Four lifting eyes carry a machine of about 920 kg while it is set in place. Each eye has an M16 shank, 27 mm long, and screws in from above at the top face of a 100 mm square steel tube with 2 mm walls. This part gives the thread its hold and leads the pull into the tube. The tube can be bored through both its top and bottom walls. Count on two eyes taking the whole weight, 4.5 kN each. The yearly need is 160.

A 2 mm wall can't hold an M16 thread, so the thread needs its own body, and that body should pull on both walls of the tube. I turn it from 35 mm S235 bar, 100 mm long, so that it fills the tube from top face to bottom face and can be welded at both. S235 welds to the tube without preheating.

The M16 thread is 32 mm deep, which takes the 27 mm shank with 5 mm to spare, and its core hole goes 6 mm further for the tap. Round the thread 9.5 mm of steel remains.

Even if one wall took all the load, 4,500 N over a ring of π x 35 x 2 = 220 mm² is 20 MPa. Both ends have a 0.5 mm chamfer.

CAD program (build123d, mm):

```python
"""Eye boss."""

from build123d import *

POST = 100
BOSS_D = 35
Z = Vector(0, 0, 1)
THREAD_PITCH = {3: 0.5, 4: 0.7, 5: 0.8, 6: 1, 8: 1.25, 10: 1.5, 12: 1.75, 16: 2}
IN_FACE = (Align.CENTER, Align.CENTER, Align.MAX)


def facing(point, out):
    return Location(Plane(origin=Vector(point), z_dir=out))


def drill(points, out, d, depth):
    with Locations(*[facing(p, out) for p in points]):
        Cylinder(d / 2, depth, align=IN_FACE, mode=Mode.SUBTRACT)


def tap(points, out, m, depth):
    """A blind thread, with its core hole three pitches deeper."""
    drill(points, out, m, depth)
    drill(points, out, round(m - THREAD_PITCH[m] + 0.01, 1), depth + 3 * THREAD_PITCH[m])


def turned(steps, start=0, edge=0.5):
    """Half section of a stepped round piece, (diameter, length) up from start, its outer corners chamfered."""
    points, z = [(0, start)], start
    for k, (d, length) in enumerate(steps):
        r = d / 2
        points += [(r - edge, z), (r, z + edge)] if k == 0 or steps[k - 1][0] < d - 2 * edge else [(r, z)]
        z += length
        points += [(r, z - edge), (r - edge, z)] if k == len(steps) - 1 or steps[k + 1][0] < d - 2 * edge else [(r, z)]
    with BuildSketch(Plane.XZ) as half:
        Polygon(*points, (0, z), align=None)
    return half.sketch


with BuildPart() as sleeve:
    revolve(turned([(BOSS_D, POST)], -POST), Axis.Z)
    tap([(0, 0, 0)], Z, 16, 32)

result = sleeve.part
```
